A ring is wanted for the shoulder and elbow gearboxes of a robot arm, two per robot and 160 a year.

- It fills the gap between a worm wheel and the ball bearing beside it, on a shaft journal of 40 mm diameter.
- Measured from the middle of the wheel, the wheel's face is at 12 mm and the bearing's inner ring at 16.5 mm. The wheel has a 41 mm square hole.
- The inner ring is 47 mm across at its face. The fixed outer ring begins just outside that.
- The worm pushes the wheel along the shaft, in either direction: 29 N m on a worm of 14 mm pitch radius.
- Wheel, ring and shaft turn together, at less than 10 degrees a second, in grease.

Worm thrust is the only real load: 29 N m / 0.014 m = 2.1 kN, passed from the wheel to the bearing.

The length is 16.5 − 12 = 4.5 mm, which fills the gap. The outside is 46 mm, so the ring backs nearly the whole face of the 47 mm inner ring and still keeps off the fixed outer one. A bore of 40.2 mm slides over the journal and leaves the bearing to locate itself.

With 0.3 mm chamfers outside, an end face has π/4 × (45.4² − 40.2²) = 350 mm². The thrust then gives 6 MPa over a full face. At the wheel, the square hole leaves only four segments of about 29 mm² each to bear on, so 18 MPa, which steel carries easily. The material is 42CrMo4, blackened.

The ring is turned, bored and parted off, then faced on the back in soft jaws so that both ends are parallel.

The part in FreeCAD (millimetres):

```python
"""Wheel spacer."""

import FreeCAD as App
import Part
from FreeCAD import Vector

WHEEL_X = 12
BEARING_X = 16.5
JOURNAL = 40
SHAFT_COLLAR = 46


def make_wheel_spacer():
    length = BEARING_X - WHEEL_X
    base = Vector(0, 0, WHEEL_X)
    collar = Part.makeCylinder(SHAFT_COLLAR / 2, length, base)
    rims = [e for e in collar.Edges if isinstance(e.Curve, Part.Circle)]
    spacer = collar.makeChamfer(0.3, rims)
    return spacer.cut(Part.makeCylinder((JOURNAL + 0.2) / 2, length, base))


result = make_wheel_spacer()
Part.show(result)
```
